Background: a band brake locks the swivel of an X-ray stand. The steel band lies round a fixed ring and has a gap. At each end of the gap a screw pushes on a lug, and the two lugs draw the band tight. Design the lug.

Datum: the ring's axis, with x through the middle of the gap.
- Band: outer radius 95 mm, 10 mm wide, its ends at 34 degrees either side of x.
- Screws: parallel to y, at x = 70 mm and at the band's mid-width. Their shoulders bear at y = 72 mm either side. Each has a dog point 5.5 mm in diameter and 4 mm long, which must be kept from slipping off. One screw is M8, the other M12.
- Push: 3.3 kN, from an 80 N hand on the lever.
- Room: a pocket wall at x = 82 mm, and 1.2 mm above the band.
- Quantity: 240 a year.

With only 1.2 mm above the band, the lug keeps to the band's own height: it is cut from 10 mm plate and lies flush with it. Laser cutting gives the outline, including a 95 mm hollow that seats on the band along about 22 mm for welding. The outer side stops at x = 80, which leaves 2 mm to the pocket wall.

The flat face at y = 72 takes the screw's shoulder. A cross hole of 5.7 mm, 4.5 mm deep, holds the dog. It is deeper than the dog is long, so the shoulder carries the load and the tip doesn't. One corner of the hole comes within 0.2 mm of the band, which does no harm, as the tip carries nothing there.

The M8 screw is the hard case: after its chamfer, only about 13 mm² of shoulder bears, so 3.3 kN is about 255 MPa. S355 takes that; S235 would be dented. The outline is symmetric through its thickness, so one part turned over serves both ends.

The part in CadQuery (millimetres):

```python
"""Band lug."""

import cadquery as cq

BRAKE_Z = (807, 817)
BRAKE_R = (92, 95)
LUG_X = 80
LUG_Y = (54, 72)
LOCK_AT = (70, 812)
DOG = (5.5, 4)
CORNER_R = 4


def span(pair):
    return pair[1] - pair[0]


base = cq.Workplane("XY").workplane(offset=-span(BRAKE_Z) / 2)

lug = (
    base.moveTo(LOCK_AT[0] - 6, LUG_Y[0])
    .lineTo(LUG_X, LUG_Y[0])
    .lineTo(LUG_X, LUG_Y[1] - CORNER_R)
    .tangentArcPoint((LUG_X - CORNER_R, LUG_Y[1]), relative=False)
    .lineTo(LOCK_AT[0] - 6, LUG_Y[1])
    .close()
    .extrude(span(BRAKE_Z))
)
lug = lug.cut(base.circle(BRAKE_R[1]).extrude(span(BRAKE_Z)))

bore = (
    cq.Workplane("XZ", origin=(LOCK_AT[0], LUG_Y[1], 0))
    .circle((DOG[0] + 0.2) / 2)
    .extrude(DOG[1] + 0.5)
)

result = lug.cut(bore)
```
